The camera ball of a small turret tilts between the cheeks of a fork. A motor carries one side; you design the pivot for the other, 30 a year.

Datum: the outer face of the pivot's bearing, measured inward toward the ball. The bearing is a 6800, 10 x 19 x 5 mm, seated in the fork; its inner ring is 12.9 mm across. The fork's cheek ends at 8 mm. The ball's wall has a 10.04 mm bore from 9.5 to 20 mm, with a 0.5 mm lead-in at its mouth. Beyond that is camera space.

Two 2.5 mm cables and one of 2 mm must pass along the axis, and they twist as the ball tilts through 140 degrees. The ball goes into the fork first, so the pivot has to go in from outside. The ball weighs about 0.7 kg; a hard landing may put 35 N on this side.

With so little load, the cables decide the size. Three of them fit a 7 mm bore with room to twist, and the bearing sets the outside at 10 mm, so the wall is 1.5 mm. That is ample for 35 N.

I turn it from 6061 bar as a plain hollow pin with a flange. It slides in from outside through the bearing and reaches 20 mm, flush with the end of the ball's bore. Less the bore's lead-in and the chamfer on the pin's tip, that gives 9.5 mm of bonded length, with about 0.025 mm all round for adhesive.

The flange is 2 mm thick and 12.6 mm across. It stops the pin at the right depth and touches only the bearing's inner ring. Both ends of the bore are chamfered, so that the moving cables don't chafe. Anodising finishes the surface. It adds about 0.01 mm to the diameter, so the 10 mm outside is held to g6 after anodising, 9.986 to 9.995 mm; otherwise the pin would jam in the bearing.

The part in OpenSCAD (millimetres):

```openscad
// Tilt axle. Hollow, for the cameras' leads; Z runs from the flange toward the ball.

$fn = 96;

FORK_SLOT = 100;
BALL_BOSS_Y = 38;

length = FORK_SLOT / 2 + 8 - BALL_BOSS_Y;
bore_r = 3.5;
axle_r = 5;
flange_r = 6.3;
flange_t = 2;
end_chamfer = 0.5;
flange_chamfer = 0.3;

rotate_extrude()
    polygon([
        [bore_r + end_chamfer, -flange_t],
        [flange_r - flange_chamfer, -flange_t],
        [flange_r, -flange_t + flange_chamfer],
        [flange_r, 0],
        [axle_r, 0],
        [axle_r, length - end_chamfer],
        [axle_r - end_chamfer, length],
        [bore_r + end_chamfer, length],
        [bore_r, length - end_chamfer],
        [bore_r, -flange_t + end_chamfer]
    ]);
```
